Design the front and rear wall of a welded powder hopper; both are alike, 60 a year.

Heights are from the outlet, which is 70 × 70 mm inside. The rim is at 529 mm, and is 760 mm wide and 930 mm long outside. The two side walls are 2 mm thick. They stand upright from the rim down to 294 mm, then slope in to the outlet, 49° from upright. A flange with the gate closes the outlet from below, and a cover laps 17.8 mm down over the rim.

The hopper holds 150 kg of bicarbonate or citric acid. Its side walls rest on the stand, so this wall hands its share of the load to them. Powder must not catch on the joints, and the inside is hosed out. The seams must be dust-tight.

Each end needs an upright part and a sloping part. I make both from one 2 mm sheet of stainless 304, laser-cut and folded once, so no weld crosses the powder's way at the knee. The steel stands citric acid and washing without a coating.

The run from wall to outlet is 428 mm over 294 mm of height, so the fold is 55.5°. That leaves a slope of only 34° from level, and damp powder will need raking. The inside of the fold has a 3 mm radius, which rinses clean.

The sloping part tapers from nearly the full width to 70 mm at the outlet. Its edges are cut so that the inside edges of neighbouring walls meet, with 0.1 mm of room on each panel. Only at the ends of the fold does the gap open, to about 1.8 mm over 5 mm of height, and there the welder must bridge it with filler wire to keep the seam dust-tight. The outsides then form an open vee along every corner. A TIG weld fills it from outside, seals the seam, and carries this wall's load into the sides.

The model, in build123d:

```python
"""Hopper end. An upright wall and its part of the taper; Y points down from the middle of the rim, and Z into the hopper from the wall's outer face. HOPPER_TOP, HOPPER_KNEE and OUTLET_Z are heights above the ground, so the outlet is at 858. The inside edges of neighbours meet, which leaves a vee for the weld."""

import math
from build123d import *

HANDS = (1, -1)  # left, right
HOPPER_W = 760
HOPPER_L = 930
HOPPER_T = 2
HOPPER_R = 3
HOPPER_TOP, HOPPER_KNEE, OUTLET_Z, OUTLET_W, SEAM = 1387, 1152, 858, 70, 0.1
SIDE_SLOPE, END_SLOPE = (math.atan2((size - OUTLET_W) / 2 - HOPPER_T, HOPPER_KNEE - OUTLET_Z) for size in (HOPPER_W, HOPPER_L))  # from upright
SMALL_TUBE_D = 16
AERATOR_Y = 70
AERATOR_UP = 64


def holes(d, *spots):
    with Locations(*spots):
        Circle(d / 2, mode=Mode.SUBTRACT)


def fold(plane, start, end, angle, t, r):
    """Bends the sheet on plane along its edge from start to end, which has the metal on its left; a positive angle folds up.
    Gives the flange's plane: its origin is the middle of the bend's far end, and its Y points away from the bend."""
    a, b, up = plane.from_local_coords(start), plane.from_local_coords(end), plane.z_dir
    back, centre = (a - b).normalized(), (a + b) / 2 + up * (t + r if angle > 0 else -r)
    add(Solid.revolve(Face(Wire.make_polygon([a, b, b + up * t, a + up * t])), abs(angle), Axis(centre, back if angle > 0 else -back)))
    swing = Axis((0, 0, 0), back)
    return Plane(centre + ((a + b) / 2 - centre).rotate(swing, angle), x_dir=back, z_dir=up.rotate(swing, angle))


size = HOPPER_W
slope = END_SLOPE
other_slope = SIDE_SLOPE
aerated = False

half, back = size / 2 - HOPPER_T - SEAM, HOPPER_R * math.tan(slope / 2)
wall, slant = HOPPER_TOP - HOPPER_KNEE - back, (HOPPER_KNEE - OUTLET_Z) / math.cos(slope) - back
knee = half - back * math.cos(slope) * math.tan(other_slope)
with BuildPart() as panel:
    with BuildSketch():
        Polygon((-half, 0), (half, 0), (half, wall - 3), (knee, wall), (-knee, wall), (-half, wall - 3), align=None)
    extrude(amount=HOPPER_T)
    with BuildSketch(fold(Plane.XY, (knee, wall), (-knee, wall), math.degrees(slope), HOPPER_T, HOPPER_R)):
        Polygon((-knee, 0), (knee, 0), (OUTLET_W / 2 - SEAM, slant), (SEAM - OUTLET_W / 2, slant), align=None)
        if aerated:
            holes(SMALL_TUBE_D + 0.2, *[(k * AERATOR_Y, slant - AERATOR_UP) for k in HANDS])
    extrude(amount=HOPPER_T)

result = panel.part
```
